- Takes the drive off a small servo motor at 38,000 rpm, in both directions.
- Shaft: 0.8 mm stainless steel, plain, standing 1.9 mm out of the motor's nose. The rotor's bearings must not take a pressing force.
- Driven wheel: brass, 32 teeth, module 0.15, 20° pressure angle, profile shift −0.5, at 3.15 mm centre distance. Its teeth lie 0.6 to 1.3 mm from the nose's face.
- Another wheel sweeps across the shaft's end, 2.5 mm from the nose's face.
- Motor stall torque: 4.6 mN·m.
- Greased, inside a closed case, up to about 100 °C.
- The shop's hobs start at module 0.3.
- 6,000 a year.

At 3.15 mm centres, a 32-tooth wheel of module 0.15 leaves ten teeth for the pinion. They are shifted out by 0.5 to match the wheel. That is finer than our hobs, so the part is turned and parted from drawn brass pinion rod, and reamed.

The root circle is 1.275 mm and the bore 0.82, so the hub is only 0.23 mm thick. A press fit could split it, and would load the rotor. The bore therefore has 0.02 mm of clearance for retaining compound.

Length is set by the bond. At 1.7 mm it nearly fills the free shaft. With 14 MPa in the compound it holds π × 0.8 × 1.7 × 0.4 × 14 = 24 mN·m, five times stall. The teeth cover the whole wheel, and a small chamfer at the outer end leads it into mesh.

The part in OpenSCAD (millimetres):

```openscad
// Motor pinion. Z = 0 is its inner end, 0.2 mm from the nose's face, and +Z points to the shaft's free end.

$fn = 96;
eps = 0.01;

SEAT_PLAY = 0.1;
MODULE = 0.15;
COUNT = 10;
SHIFT = 0.5;  // pinions are shifted out
PRESSURE_ANGLE = 20;
BACKLASH = 0.008;  // backlash is for each gear
PINION_ADDENDUM = 0.8;  // the short addendum keeps a land on the pinions' tips
MOTOR_PINION_L = 1.7;
BOND_GAP = 0.02;
MOTOR_SHAFT_D = 0.8;

pinion_d = MODULE * (COUNT + 2 * (PINION_ADDENDUM + SHIFT));
root_d = MODULE * (COUNT + 2 * (SHIFT - 1.25));
bore = MOTOR_SHAFT_D + BOND_GAP;

function polar(r, angle) = [r * cos(angle), r * sin(angle)];

// Involute function, in degrees
function inv(angle) = tan(angle) * 180 / PI - angle;

// The outline of an involute gear, with rounded roots and a tooth on +X.
module teeth(tip_d, flank_steps = 12, root_steps = 24) {
    pitch_r = MODULE * COUNT / 2;
    root_r = root_d / 2;
    tip_r = tip_d / 2;
    base_r = pitch_r * cos(PRESSURE_ANGLE);
    start_r = norm([base_r, max(pitch_r * sin(PRESSURE_ANGLE) - MODULE * (1 - SHIFT) / sin(PRESSURE_ANGLE), 0)]);
    thickness = MODULE * (PI / 2 + 2 * SHIFT * tan(PRESSURE_ANGLE)) - BACKLASH;

    // Half of a tooth's angle at radius r
    function half(r) = thickness / (2 * pitch_r) * 180 / PI + inv(PRESSURE_ANGLE) - inv(acos(min(base_r / r, 1)));

    radii = [for (k = [0:flank_steps]) start_r + (tip_r - start_r) * pow(k / flank_steps, 1.5)];
    step = 360 / COUNT;

    // The root's arc, centred on the middle of the gap
    gap_end = polar(start_r, step / 2 - half(start_r));
    depth = gap_end[0] - root_r;
    arc_r = (depth * depth + gap_end[1] * gap_end[1]) / (2 * depth);
    arc_x = root_r + arc_r;
    arc_half = atan2(gap_end[1], arc_x - gap_end[0]);

    polygon([
        for (k = [0:COUNT - 1]) each [
            for (i = [0:flank_steps]) polar(radii[i], k * step - half(radii[i])),
            for (i = [flank_steps:-1:0]) polar(radii[i], k * step + half(radii[i])),
            for (i = [1:root_steps - 1])
                let (t = arc_half * (2 * i / root_steps - 1),
                     x = arc_x - arc_r * cos(t),
                     y = arc_r * sin(t))
                polar(norm([x, y]), (k + 0.5) * step + atan2(y, x))
        ]
    ]);
}

// The turned blank of the pinion, with a lead-in for the teeth.
module blank() {
    tip_r = pinion_d / 2;
    edge = MODULE / 2;
    rotate_extrude()
        polygon([
            [0, 0],
            [tip_r, 0],
            [tip_r, MOTOR_PINION_L - edge],
            [tip_r - edge, MOTOR_PINION_L],
            [0, MOTOR_PINION_L]
        ]);
}

difference() {
    intersection() {
        blank();
        translate([0, 0, -eps])
            linear_extrude(MOTOR_PINION_L + 2 * eps)
                teeth(pinion_d + SEAT_PLAY * MODULE);
    }
    translate([0, 0, -eps])
        cylinder(d = bore, h = MOTOR_PINION_L + 2 * eps);
}
```
